- Double-acting piston with its rod, in a pneumatic clamp at 6 bar.
- Datum: the cylinder floor, z upward. Bore 21 mm.
- Rod: runs in an 8 mm guide below the floor, with an O-ring. It carries a part with an M5 through thread, 5.8 mm long and open below, whose top lies at z = −34.2 when closed.
- Travel: 25.5 mm, from a stop at the floor to one at z = 37.5.
- Both air ports are above. Closing air acts on top. Opening air comes down a fixed tube, 4 mm outside, which ends at z = 5, and must reach the underside.
- Seals: O-rings 17 × 2 in the bore and 4 × 2 on the tube; guide strip 2.5 × 1.55 mm.
- Force: about 200 N closing, 170 N opening.
- Quantity: 1,200 a year.

The fixed tube decides the shape: the rod is hollow, and the tube dips into it. A 4.8 mm bore runs 34 mm down from the piston's top. With the piston fully up, its floor still clears the tube by 1.5 mm. A 2 mm cross hole just under the piston lets the opening air out.

Piston and rod are turned in one from stainless 303, which machines freely and resists damp air. The rod is ground to 7.96 mm for its seal and keeps a wall of 1.6 mm, and 1.3 mm at the 7.4 mm neck under the boss.

The head is 9 mm long and 20.7 mm across, so only the guide strip and the seal touch the bore. Its outer groove squeezes the 2 mm ring by 0.25 mm, and the inner one squeezes the tube's ring by 0.35 mm. A 12 mm boss below the head lands on the floor.

The M5 end stops against a shoulder, which takes the closing force at 200 / 20.6 = 10 MPa. Two small holes in the top take a pin spanner.

The model, in build123d:

```python
"""Piston, drawn closed. The cylinder floor, the brief's datum, is z = 76 here."""

from build123d import *

DOWN = (Align.CENTER, Align.CENTER, Align.MAX)
SIDES = (1, -1)
BORE = 21
FLOOR = 76
RUNNING = 0.04
YOKE_Z = (6, 41.8)
ROD_D = 8
ROD_THREAD = 5
ROD_THREAD_L = 6
ROD_RELIEF = (0.6, 1.2)
ROD_LEAD = (0.4, 1)
ROD_NECK = (7.4, 1.5)
PISTON_D, PISTON_Z, PISTON_EDGE, STOP_D, RING_ROOT, RING_W, RING_Z = 20.7, (79, 88), 0.4, 12, 17.5, 2.65, 85.2
BAND_Z, BAND_W, BAND_T = 80.2, 2.5, 1.55
FEED_ROOM = 4.8
FEED_ROOM_Z = 54
FEED_SEAL_Z = 84.5
FEED_SEAL_D = 7.3
VENT_D = 2
VENT_Z = 77.5
KEY_HOLE_X = 5.8
KEY_HOLE = (2, 2.5)


def rounded(corners):
    """A face through corners (x, y) or (x, y, radius)."""
    with BuildSketch(mode=Mode.PRIVATE) as shape:
        points = [c[:2] for c in corners]
        area = sum(a[0] * b[1] - a[1] * b[0] for a, b in zip(points, points[1:] + points[:1]))
        Polygon(*(points if area > 0 else points[::-1]), align=None)
        for c in corners:
            if len(c) > 2:
                fillet(shape.vertices().sort_by_distance((c[0], c[1], 0))[0], c[2])
    return shape.sketch


def turned(profile):
    """A solid of revolution about z through (radius, z) corners."""
    with BuildPart(mode=Mode.PRIVATE) as solid:
        with BuildSketch(Plane.XZ):
            add(rounded(profile))
        revolve(axis=Axis.Z)
    return solid.part


r, rod, thread, (low, top), shoulder, (cut, relief), c = PISTON_D / 2, (ROD_D - RUNNING) / 2, ROD_THREAD / 2, PISTON_Z, YOKE_Z[1], ROD_RELIEF, PISTON_EDGE
a, b, end, band, (neck_d, neck_w) = RING_Z - RING_W / 2, RING_Z + RING_W / 2, shoulder - ROD_THREAD_L, BORE / 2 - BAND_T, ROD_NECK
with BuildPart() as piston:
    add(turned([(0, end), (thread - cut, end), (thread, end + cut), (thread, shoulder - relief), (thread - cut, shoulder - relief), (thread - cut, shoulder), (rod - ROD_LEAD[0], shoulder),
                (rod, shoulder + ROD_LEAD[1]), (rod, FLOOR - neck_w), (neck_d / 2, FLOOR - neck_w), (neck_d / 2, FLOOR), (STOP_D / 2, FLOOR), (STOP_D / 2, low), (r - c, low), (r, low + c),
                (r, BAND_Z), (band, BAND_Z), (band, BAND_Z + BAND_W), (r, BAND_Z + BAND_W), (r, a), (RING_ROOT / 2, a), (RING_ROOT / 2, b), (r, b), (r, top - c), (r - c, top), (0, top)]))
    with Locations((0, 0, top)):
        Cylinder(FEED_ROOM / 2, top - FEED_ROOM_Z, align=DOWN, mode=Mode.SUBTRACT)
    with Locations((0, 0, FEED_SEAL_Z)):
        Cylinder(FEED_SEAL_D / 2, RING_W, mode=Mode.SUBTRACT)
    with Locations(Pos(0, 0, VENT_Z) * Rot(90, 0, 0)):
        Cylinder(VENT_D / 2, STOP_D + 1, mode=Mode.SUBTRACT)
    with Locations(*((s * KEY_HOLE_X, 0, top) for s in SIDES)):
        Hole(KEY_HOLE[0] / 2, KEY_HOLE[1])  # for a pin spanner

result = piston.part
```
